- Holds a bought steel peg, 6 x 20 mm, upright beside the hoist eye of a vacuum pump.
- It stands against the flat steel hoist plate. One of the plate's M8 screws passes through it and clamps both with about 10 kN, under a 16 mm washer.
- From that screw's axis, the peg's tip must stand 56 mm higher, straight above it and 9 mm out from the plate.
- The eye's centre lies 42 mm to one side. To leave the hook free, nothing may reach further than 17 mm from the screw's axis on that side.
- A terminal box begins 27 mm out from the plate, from 11 mm above the axis upward.
- Dry laboratory air.
- 3,000 a year.

The peg's height and the screw's clamping force are the main things that this part has to serve, so a plain block is enough. I saw it from 18 x 25 mm aluminium bar, which already has the right section, and add two holes.

The block is 53 mm long. A 9 mm hole for the screw lies 9 mm from the lower end, which puts the top 44 mm above the screw's axis. The peg goes 8 mm deep and stands out by 12 mm, so its tip is at 56 mm. Its hole is 6.1 mm wide, to leave room for glue, and lies in the middle of the thickness, with 6 mm of metal on either side.

Under the washer the clamping force gives 10,000 / 137 = 73 N/mm², which 6061-T6 bears without sinking in.

At 25 mm wide, the block ends 12.5 mm from the screw's axis and leaves the hook its room. Its 18 mm thickness stays 9 mm clear of the terminal box.

CAD program (build123d, mm):

```python
"""Peg block."""

from collections import namedtuple
from itertools import pairwise
from math import acos, atan2, cos, hypot, radians, sin, tan
from build123d import *

PORT_X = 40
BLOCK_T, BLOCK_W, BLOCK_H, BLOCK_FOOT = 18, 25, 53, 9
G34 = 26.44
G34_PITCH = 1.814
G34_DRILL = 24.5
OFFSET = 7.5
INLET_WAY, BALLAST_WAY, OIL_WAY, VENT_WAY = (37, 36), (-PORT_X, 38), (0, -62), (0, 49)
TRANSFER = [(-19, VENT_WAY[1]), (27, VENT_WAY[1])]
JOINT = [(0, -OFFSET, 51), (*INLET_WAY, 13), (*TRANSFER[1], 9.5), (*TRANSFER[0], 9.5), (*BALLAST_WAY, 6.5), (0, -OFFSET, 51), (*OIL_WAY, 6)]
GROOVE_W = 3.4
PITCH = {4: 0.7, 5: 0.8, 6: 1, 8: 1.25, 12: 1.75, G34: G34_PITCH}
TAP_DRILL = {4: 3.3, 5: 4.2, 6: 5, 8: 6.8, 12: 10.2, G34: G34_DRILL}
DRILL_POINT = 0.182  # of the diameter, at 140 degrees
LEAD = tan(radians(30))  # slope of lead-ins and centre holes
WAY = {"+X": (1, 0, 0), "-X": (-1, 0, 0), "+Y": (0, 1, 0), "-Y": (0, -1, 0), "+Z": (0, 0, 1), "-Z": (0, 0, -1)}
UP, DOWN = (Align.CENTER, Align.CENTER, Align.MIN), (Align.CENTER, Align.CENTER, Align.MAX)
Cut = namedtuple("Cut", "kind way at d depth")


def on(z, *points):
    return [(x, y, z) for x, y in points]


def taut(circles, grow=0):
    """The face inside a line drawn taut, anticlockwise, round circles (x, y, radius)."""
    runs = []
    for (ax, ay, ar), (bx, by, br) in pairwise([(x, y, r + grow) for x, y, r in (*circles, circles[0])]):
        out = atan2(by - ay, bx - ax) - acos((ar - br) / hypot(bx - ax, by - ay))
        runs.append(((ax + ar * cos(out), ay + ar * sin(out)), (bx + br * cos(out), by + br * sin(out)), br))
    with BuildSketch() as outline:
        with BuildLine():
            for (start, end, r), (following, *_) in pairwise([*runs, runs[0]]):
                Line(start, end)
                RadiusArc(end, following, -r)
        make_face()
    return outline.sketch


def cut_holes(table):
    """Takes the features of a hole table out of the part being built."""
    for kind, way, at, d, depth in table.values():
        if kind == "joint":
            with BuildSketch(Plane(at[0])) as groove:
                add(taut(JOINT, d / 2))
                add(taut(JOINT, -d / 2), mode=Mode.SUBTRACT)
            extrude(groove.sketch, -depth, WAY[way], mode=Mode.SUBTRACT)
            continue
        with Locations(*[Plane(p, z_dir=WAY[way]) for p in at]):
            if kind == "ring":
                add(Pos(0, 0, -depth) * make_tube(d + 2 * GROOVE_W, d, depth), mode=Mode.SUBTRACT)
            elif kind == "lead":
                Cone(d / 2, d / 2 + depth * LEAD, depth, align=DOWN, mode=Mode.SUBTRACT)
            else:
                Cylinder(d / 2, depth, align=DOWN, mode=Mode.SUBTRACT)
            if kind == "tap":
                Cylinder(TAP_DRILL[d] / 2, depth + 3 * PITCH[d], align=DOWN, mode=Mode.SUBTRACT)
            if kind == "ream":
                d, depth = round(d - 0.2, 1), depth + 1
                Cylinder(d / 2, depth, align=DOWN, mode=Mode.SUBTRACT)
            if kind in ("drill", "ream", "pin"):
                with Locations((0, 0, -depth)):
                    Cone(0, d / 2, DRILL_POINT * d, align=DOWN, mode=Mode.SUBTRACT)
        if kind == "channel":
            for a, b in pairwise(map(Vector, at)):
                with Locations(Plane((a + b) / 2, b - a, WAY[way])):
                    Box((b - a).length, d, depth, align=DOWN, mode=Mode.SUBTRACT)


BLOCK_CUTS = {"screw hole": Cut("drill", "+Z", on(BLOCK_T, (0, 0)), 9, BLOCK_T),
              "peg hole": Cut("flat", "+Y", [(0, BLOCK_H - BLOCK_FOOT, BLOCK_T / 2)], 6.1, 8)}


def make_tube(outer, inner, length):
    with BuildPart() as part:
        Cylinder(outer / 2, length, align=UP)
        Hole(inner / 2)
    return part.part


with BuildPart() as part:
    with Locations((0, BLOCK_H / 2 - BLOCK_FOOT)):
        Box(BLOCK_W, BLOCK_H, BLOCK_T, align=UP)
    cut_holes(BLOCK_CUTS)

result = part.part
```
